Cover for a window cleaning robot, 50,000 a year, lifted by it in one hand (1.3 kg). Glass is z 0, the origin central.

It meets the lower body at z 29 on a smooth outline through (66.5, 0), (65.5, 40), (62.3, 78), (56.8, 105), (47.5, 123.5), (32, 132), (0, 134), mirrored both ways. A lip stands 2 high, 1.2 inside it. Screws of 2.9 rise at (±58.5, 0), z 35, and (±42, ±114.5), z 48.

The fan reaches z 75 and blows toward ±x.

On x 0: button, 15 across, y 98, with a flange 18 across, top z 61, and a 2 mm key toward +x; light window, 4 x 16, y 75, with a flange, top z 65.8; lead, 4.6, y -121, in a grommet for an 8 mm hole in a 2 mm seat, top z 60. Button board: top z 55.6, screws (±11, 88), (11, 67). Lead clamp: (19, -119.5), face z 39, screws 11.6 apart along y, 60 N pull. Hold the padded battery down at y 118, z 57.1. A 3 mm rope leaves over the rim at y -134. Height limit: 95.

A large closed skin with many bosses, 50,000 times a year: injection-moulded ABS, 2.2 mm thick, with 2 degrees of draft outside.

Only the fan needs height, so the roof is a gable: 82 mm in the middle, which leaves 3 mm or more over the fan, and about 60 at the ends.

For one hand I sink a scoop into each side, which leaves about 86 mm of roof to grip. The scoops' steep inner walls also face the fan's air. Twelve slots in each, 2 mm wide at the bottom and wider upward, run straight up through that wall, so the mould forms them without side cores.

Everything else hangs from the roof and draws downward: screw bosses, the button's sleeve, a seat for the lead's grommet, a rib that faces the lead clamp with a 3.5 mm gap, and three ribs that end at z 57.1 over the battery. Inside the rim a recess begins 1.0 mm from the outline, which leaves the lip, at 1.2, 0.2 mm of play. A notch at the rear lets the rope out.

The model, in build123d:

```python
"""Top shell."""

import math
from functools import cache
from build123d import *

DRAFT = 1.0
RIB_DRAFT = 0.6
PIN_DRAFT = 0.55
WALL, PLATE, RIB = 2.2, 2.0, 1.5
LIP_H, LIP_INSET, LIP_PLAY = 2.0, 1.2, 0.2
BOSS_D = 6.0
PILOT_D = 2.3
SMALL_BOSS_D = 4.6
SMALL_PILOT_D = 1.7
QUARTER = [(0, 134), (32, 132), (47.5, 123.5), (56.8, 105), (62.3, 78), (65.5, 40), (66.5, 0)]
PLAN = (*QUARTER, *((x, -y) for x, y in QUARTER[-2::-1]))
HALF_LENGTH = QUARTER[0][1]
UNDER_Z, SEAM_Z, HEIGHT = 19, 29, 82
FLOOR_Z = UNDER_Z + PLATE
SHELL_DRAFT = 2
SHELL_EDGE_R = 3.5
ROOF_SLOPE, RIDGE_BLEND = 0.2, 24  # a gable with a rounded ridge
CROWN, CROWN_FADE, CROWN_SPAN = 14, 0.4, 75  # fall across the roof, which fades toward the ends
SCOOP_X, SCOOP_Z, SCOOP_R, SCOOP_HALF, SCOOP_FULLNESS = 93, 84, 50, 40.5, 4
VENTS, VENT_PITCH, VENT_W, VENT_L, VENT_MARGIN = 12, 5.2, 2.0, 10.5, 2.0
BUTTON_Y = 98
BUTTON_D = 15
BUTTON_PLAY = 0.25
LIGHT_Y, LIGHT_L, LIGHT_W = 75, 16, 4
LEAD_Y = -121
LEAD_SEAT_Z = 60
LEAD_HOLE_D = 8
CLAMP_AT = (19, -119.5)
CLAMP_Z = 39
CLAMP_HOLES = 11.6
CLAMP_GAP = 3.5
CLAMP_SCREWS = [(CLAMP_AT[0], CLAMP_AT[1] + s * CLAMP_HOLES / 2) for s in (1, -1)]
ROPE_D, EYE_W = 3, 6
WAIST_SCREW_X, WAIST_TOWER_Z = 58.5, 35
CORNER_SCREW, CORNER_TOWER_Z = (42, 114.5), 48  # far enough out for a driver to pass the cleaning disc under the robot, once its pad is off
SHELL_SCREWS = [(s * WAIST_SCREW_X, 0, WAIST_TOWER_Z) for s in (1, -1)] + [
    (sx * CORNER_SCREW[0], sy * CORNER_SCREW[1], CORNER_TOWER_Z) for sx in (1, -1) for sy in (1, -1)]
BOARD_T = 1.6
KEY_BOARD_Y = 78
KEY_BOARD_Z = 54
KEY_BOARD_HOLES = [(-11, 10), (11, 10), (11, -11)]
BUTTON_FLANGE_Z, BUTTON_FLANGE_D, FLANGE_T = 59.8, 18, 1.2
LIGHT_FLANGE_Z = 64.6
BATTERY_Y, BATTERY_SIZE, BATTERY_PAD_T, BATTERY_SQUEEZE = 118.1, (56, 21.5, 34), 3, 0.9
BATTERY_TOP_Z = FLOOR_Z + BATTERY_SIZE[2]


def tan(degrees):
    return math.tan(math.radians(degrees))


def polar(r, degrees):
    return r * math.cos(math.radians(degrees)), r * math.sin(math.radians(degrees))


def peg(spots, d, z0, z1, draft=RIB_DRAFT, mode=Mode.ADD):
    """Round bosses or holes, d across at z0, that narrow by their draft toward z1."""
    radii = [d / 2, d / 2 - abs(z1 - z0) * tan(draft)][::1 if z1 > z0 else -1]
    with Locations(*[(x, y, (z0 + z1) / 2) for x, y in spots]):
        if draft:
            Cone(*radii, abs(z1 - z0), mode=mode)
        else:
            Cylinder(d / 2, abs(z1 - z0), mode=mode)


def bore(spots, d, z0, z1, draft=0.0):
    peg(spots, d, z0, z1, draft, Mode.SUBTRACT)


def pilot(spots, d, mouth, floor):
    """Cored holes for thread-forming screws."""
    bore(spots, d + 0.1, mouth, floor, PIN_DRAFT)


def oblong(at, length, width, z, r=0.0, turn=0.0):
    with BuildSketch(Plane.XY.offset(z)) as sketch:
        with Locations(at):
            if r >= min(length, width) / 2 - 1e-6:
                SlotOverall(max(length, width), min(length, width), rotation=turn + 90 * (width > length))
            elif r:
                RectangleRounded(length, width, r, rotation=turn)
            else:
                Rectangle(length, width, rotation=turn)
    return sketch.sketch


def bar(at, length, width, z0, z1, draft=RIB_DRAFT, r=0.0, turn=0.0, mode=Mode.ADD):
    """A rib, block or pocket, length x width at z0, that narrows by its draft toward z1."""
    lean = abs(z1 - z0) * tan(draft)
    loft([oblong(at, length, width, z0, r, turn), oblong(at, length - 2 * lean, width - 2 * lean, z1, r and r - lean, turn)], ruled=True, mode=mode)


def contour(plan, inset, z, steps=28):
    """The smooth outline through one side's points, moved inward by inset."""
    side = Edge.make_spline([Vector(*p) for p in plan], [Vector(1, 0), Vector(-1, 0)], scale=False)
    right = [side.position_at(k / steps) + side.tangent_at(k / steps).cross(Vector(0, 0, 1)) * inset + Vector(0, 0, z) for k in range(steps + 1)]
    left, stride = [Vector(-p.X, p.Y, z) for p in right], Vector((right[1] - right[0]).length, 0, 0)
    return Face(Wire([Edge.make_spline(points, [stride * way, -stride * way], parameters=list(range(steps + 1)), scale=False)
                      for points, way in ((right[::-1], 1), (left, -1))]))


def wall(plan, inset, z0, z1, draft, mode=Mode.ADD):
    """The outline carried from z0 to z1, leaning inward by its draft."""
    loft([contour(plan, inset, z0), contour(plan, inset + abs(z1 - z0) * tan(draft), z1)], ruled=True, mode=mode)


def ridge_z(y):
    return HEIGHT - ROOF_SLOPE * (math.hypot(y, RIDGE_BLEND) - RIDGE_BLEND)


def crown(y):
    return CROWN - CROWN_FADE * (HEIGHT - ridge_z(y))


def roof_z(x, y):
    return ridge_z(y) - crown(y) * (x / CROWN_SPAN) ** 2


def roof_section(y, inset):
    top, eaves = ridge_z(y) - inset, ridge_z(y) - inset - crown(y)
    with BuildSketch(Plane.XZ.offset(-y)) as sketch:
        with BuildLine():
            Bezier((-CROWN_SPAN, eaves), (0, 2 * top - eaves), (CROWN_SPAN, eaves))
            Polyline((CROWN_SPAN, eaves), (CROWN_SPAN, 0), (-CROWN_SPAN, 0), (-CROWN_SPAN, eaves))
        make_face()
    return sketch.sketch


def scoop_r(y):
    return SCOOP_R * (1 - (abs(y) / SCOOP_HALF) ** SCOOP_FULLNESS) ** (1 / SCOOP_FULLNESS)


@cache
def scoop(grow):
    """The barrel that hollows a finger scoop."""
    power = 2 / SCOOP_FULLNESS
    quarter = [((SCOOP_R + grow) * c ** power, (SCOOP_HALF + grow) * s ** power) for c, s in (polar(1, a) for a in (0, 3, 12, 27, 45, 63, 78))]
    rim = [(SCOOP_X - r, -y) for r, y in quarter[:0:-1]] + [(SCOOP_X - r, y) for r, y in quarter]
    with BuildPart() as barrel:
        with BuildSketch(Plane.XY.offset(SCOOP_Z)):
            with BuildLine():
                Spline(*rim)
                Polyline(rim[-1], (SCOOP_X, rim[-1][1]), (SCOOP_X, rim[0][1]), rim[0])
            make_face()
        revolve(axis=Axis((SCOOP_X, 0, SCOOP_Z), (0, -1, 0)), revolution_arc=100)
    return barrel.part


@cache
def skin(inset):
    """The shell's outer body, or with an inset the room inside it."""
    below = 1 if inset else 0
    with BuildPart() as body:
        loft([roof_section(y, inset) for y in range(-140, 141, 14)])
        wall(PLAN, inset - below * tan(SHELL_DRAFT), SEAM_Z - below, HEIGHT + 1, SHELL_DRAFT, Mode.INTERSECT)
        fillet([e for e in body.edges() if e.bounding_box().min.Z > SEAM_Z + 5], SHELL_EDGE_R - inset)
        with PolarLocations(0, 2):
            add(scoop(inset), mode=Mode.SUBTRACT)
    return body.part


@cache
def shell_fittings():
    """Bosses, sleeves and ribs that hang from the roof."""
    root = lambda x, y: roof_z(x, y) + 2
    with BuildPart() as fittings:
        for x, y, z in SHELL_SCREWS:
            top = root(x, y) if y else SCOOP_Z - SCOOP_R + 16
            peg([(x, y)], BOSS_D, z, top, -RIB_DRAFT)
            pilot([(x, y)], PILOT_D, z, roof_z(x, y) - WALL - 0.3 if y else z + 10)
        for x, y in KEY_BOARD_HOLES:
            peg([(x, KEY_BOARD_Y + y)], SMALL_BOSS_D, KEY_BOARD_Z + BOARD_T, root(x, KEY_BOARD_Y + y), -RIB_DRAFT)
            pilot([(x, KEY_BOARD_Y + y)], SMALL_PILOT_D, KEY_BOARD_Z + BOARD_T, roof_z(x, KEY_BOARD_Y + y) - WALL - 0.3)
        # the button's sleeve, with a notch that keeps it from turning
        peg([(0, BUTTON_Y)], BUTTON_FLANGE_D + 0.6, BUTTON_FLANGE_Z + FLANGE_T, root(0, BUTTON_Y), -RIB_DRAFT)
        bar((BUTTON_D / 2 + 1, BUTTON_Y), 4, 2.6, BUTTON_FLANGE_Z, BUTTON_FLANGE_Z + FLANGE_T + 2.2, mode=Mode.SUBTRACT)
        bar((0, LIGHT_Y), LIGHT_W + 3.4, LIGHT_L + 3.4, LIGHT_FLANGE_Z + FLANGE_T, root(0, LIGHT_Y), -RIB_DRAFT, r=LIGHT_W / 2 + 1.7)
        peg([(0, LEAD_Y)], LEAD_HOLE_D + 7, LEAD_SEAT_Z - PLATE, root(0, LEAD_Y), -DRAFT)
        # bosses and saddle of the cord clamp
        peg(CLAMP_SCREWS, BOSS_D, CLAMP_Z, root(*CLAMP_SCREWS[0]), -RIB_DRAFT)
        bar(CLAMP_AT, RIB, CLAMP_HOLES, CLAMP_Z + CLAMP_GAP, root(*CLAMP_AT), -RIB_DRAFT)
        for x, y in CLAMP_SCREWS:
            pilot([(x, y)], PILOT_D, CLAMP_Z, roof_z(x, y) - WALL - 0.3)
        for x in (-18, 0, 18):  # these hold the battery down
            bar((x, BATTERY_Y), RIB - 0.3, 14, BATTERY_TOP_Z + BATTERY_PAD_T - BATTERY_SQUEEZE, root(x, BATTERY_Y), -RIB_DRAFT)
        add(skin(WALL / 2), mode=Mode.INTERSECT)
    return fittings.part


@cache
def exhaust_slots():
    with BuildPart() as slots:
        for k in range(VENTS):
            y = (k - (VENTS - 1) / 2) * VENT_PITCH
            x0 = SCOOP_X - scoop_r(y) + VENT_MARGIN
            x1 = min(x0 + VENT_L, WAIST_SCREW_X - 4 + abs(y) / 10)
            for side in (1, -1):
                bar((side * (x0 + x1) / 2, y), x1 - x0, VENT_W, SCOOP_Z - SCOOP_R + 8, HEIGHT, -RIB_DRAFT)
    return slots.part


@cache
def roof_openings():
    """For button, light window and lead."""
    with BuildPart() as openings:
        peg([(0, BUTTON_Y)], BUTTON_D + 2 * BUTTON_PLAY, BUTTON_FLANGE_Z + FLANGE_T, HEIGHT, -RIB_DRAFT)
        bar((0, LIGHT_Y), LIGHT_W + 0.3, LIGHT_L + 0.3, LIGHT_FLANGE_Z + FLANGE_T, HEIGHT, -RIB_DRAFT, r=LIGHT_W / 2 + 0.15)
        peg([(0, LEAD_Y)], LEAD_HOLE_D, LEAD_SEAT_Z - PLATE, LEAD_SEAT_Z, 0)
        peg([(0, LEAD_Y)], LEAD_HOLE_D + 3, LEAD_SEAT_Z, HEIGHT, -3 * DRAFT)
    return openings.part


def rope_gate(mode):
    bar((0, -HALF_LENGTH), EYE_W - 1, 10, SEAM_Z - 1, SEAM_Z + ROPE_D + 1.2, 5, mode=mode)


@cache
def make_top_shell():
    with BuildPart() as shell:
        add(skin(0))
        add(skin(WALL), mode=Mode.SUBTRACT)
        add(shell_fittings())
        wall(PLAN, LIP_INSET - LIP_PLAY, SEAM_Z, SEAM_Z + LIP_H + 0.3, SHELL_DRAFT, Mode.SUBTRACT)
        add([exhaust_slots(), roof_openings()], mode=Mode.SUBTRACT)
        rope_gate(Mode.SUBTRACT)
    return shell.part


result = make_top_shell()
```
